A conveyor stands on its own levelling feet beside the rail of a robot's frame. Once it is level and in line it must be fixed to that rail, so that robot and belt keep their places. Two of these parts do it for each lane, 400 a year in all.

Take the corner where the rail's upright face meets the level of the conveyor's underside. Two M6 screws go up into a slot in the conveyor, 70 mm out from the rail. Two M6 studs are welded to the rail, 48 mm below that level, each with a collar at its foot, 7.5 mm across and 0.8 mm high. Screws and studs are both 24 mm apart along the rail. Beside one part of each lane, the top plate of a conveyor leg lies at the same level; its edge is 22 mm from the middle between the screws.

The setting of the feet may shift the conveyor by 4 mm up, down, in or out. Your part carries no weight. It must hold when somebody leans on the lane with 400 N toward the rail, which two parts share.

An angle fits that corner: one leg under the conveyor, one down the rail. I cut it from 6 mm S235 and bend it once, 40 mm wide, with legs of 87 and 65 mm. At 44 mm it would touch the top plate of the conveyor leg, with no gap; at 40 mm it stays 2 mm clear. The studs' flange nuts, 14.2 mm across, still lie wholly on it: they reach 19.1 mm from the middle, and the part 20 mm.

The adjustment lies in the slots. Those under the conveyor run toward the rail, and those on the rail run up and down. Each has 8 mm of travel, so the part follows the lane by 4 mm either way in both directions, and nothing is forced when the nuts are tightened. The slots on the rail are 8 mm wide, to pass over the studs' collars.

The weakest section is across those two slots, where 40 - 16 = 24 mm is left. A push toward the rail lays the leg against it and hardly bends it; the same push away from the rail is worse. Half of 400 N, 52 mm above when the lane stands 4 mm high, then bends it with 10,400 Nmm. Over 24 x 6²/6 = 144 mm³ that is 72 MPa, under a third of the yield. The slots under the conveyor run the way of the push, so there the two screws hold by friction. At a coefficient of 0.15 each must clamp with 200 / (2 x 0.15) = 670 N; an M6 tightened with 5 Nm gives about 4,000 N. Zinc plating protects the cut edges.

CAD program (build123d, mm):

```python
"""Conveyor stay. Lies under the conveyor's side profile with z = 0, and on the rail with y = 0; z points down. Its slots take up the setting of the feet"""

from build123d import *

CLEAR = {3: 3.4, 4: 4.5, 5: 5.5, 6: 6.6, 8: 9, 10: 11, 12: 13.5}
POST = 120
FRAME_D = 1200
STUD_HOLE = 8
LANE_Y = 270
CONVEYOR_W = 310
SIDE_W = 30
CELL_PLATE = 6
STAY_W = 40  # 2 clear of a leg's top plate, which begins 22 from the middle
STAY_R = 8
STAY_PITCH = 24
STAY_DROP, STAY_END, STAY_PLAY = 48, 17, 8  # from the profile down to the studs, beyond a slot's middle, and a slot's travel


def facing(at, way, across=None):
    """A place whose z points the given way."""
    return Location(Plane(origin=at, x_dir=across, z_dir=way))


def on_top(points, z):
    return [Pos(x, y, z) for x, y in points]


def folded(long, high, t, r, plane=Plane.YZ):
    """The section of an angle that is bent from sheet; its outer corner is the origin."""
    with BuildSketch(plane) as section:
        Polygon((0, 0), (long, 0), (long, t), (t, t), (t, high), (0, high), align=None)
        for corner, radius in ((0, r + t), (t, r)):
            fillet(section.vertices().sort_by_distance((corner, corner, 0))[0], radius)
    return section.sketch


def slots(places, travel, width, depth):
    """Along each place's y."""
    with BuildSketch() as plan:
        SlotCenterToCenter(travel, width, rotation=90)
    for at in places:
        extrude(at * plan.sketch, -depth, mode=Mode.SUBTRACT)


SIDE_RAIL_L = FRAME_D - 2 * POST
TENSION_Y = (CONVEYOR_W - SIDE_W) / 2
STAY_REACH = SIDE_RAIL_L / 2 - LANE_Y - TENSION_Y  # from the rail to the profile's slot
STAY_SCREWS = on_top([(s * STAY_PITCH / 2, STAY_REACH) for s in (-1, 1)], CELL_PLATE)
STAY_STUDS = [facing((s * STAY_PITCH / 2, CELL_PLATE, STAY_DROP), (0, 1, 0), (1, 0, 0)) for s in (-1, 1)]

with BuildPart() as stay:
    extrude(folded(STAY_REACH + STAY_END, STAY_DROP + STAY_END, CELL_PLATE, STAY_R), STAY_W / 2, both=True)
    slots(STAY_SCREWS, STAY_PLAY, CLEAR[6], CELL_PLATE)
    slots(STAY_STUDS, STAY_PLAY, STUD_HOLE, CELL_PLATE)

result = stay.part
```
